Each of 200,000 optical modules a year must carry its type, serial number and safety marks where they can be read with the module in the hand. The place for them is a recess in the top of its nickel-plated metal housing, 31.2 x 10.4 mm at the surface with 0.8 corner radii, 0.2 deep, with sides that slope in at 15 degrees. The module slides into a close metal cage many times, and runs at up to 70 °C.

The marks must survive the cage, so the label has to stay below the surface. White polyester film 0.1 mm thick, in a recess 0.2 deep, lies 0.1 down and is not scraped. Polyester takes print well and stands 70 °C, where paper would scuff and curl.

It is 30 x 9.7. At the surface that leaves 0.6 at each end and 0.35 at each side; the sloping walls take back only 0.05 at the floor, so it can be placed by hand without riding up an edge. Corners of 0.6 follow those of the recess and don't lift as a sharp corner would. It is die-cut from self-adhesive film, so it needs no glue or fixture.

CAD program (FreeCAD, mm):

```python
"""Label."""

import FreeCAD as App
import Part
from FreeCAD import Vector

LABEL_L = 30
LABEL_W = 9.7
LABEL_T = 0.1
LABEL_R = 0.6

label = Part.makeBox(LABEL_L, LABEL_W, LABEL_T, Vector(-LABEL_L / 2, -LABEL_W / 2, 0))
vertical_edges = [
    e
    for e in label.Edges
    if abs(e.Vertexes[0].X - e.Vertexes[1].X) < 1e-6
    and abs(e.Vertexes[0].Y - e.Vertexes[1].Y) < 1e-6
]
label = label.makeFillet(LABEL_R, vertical_edges)

result = label
Part.show(result)
```
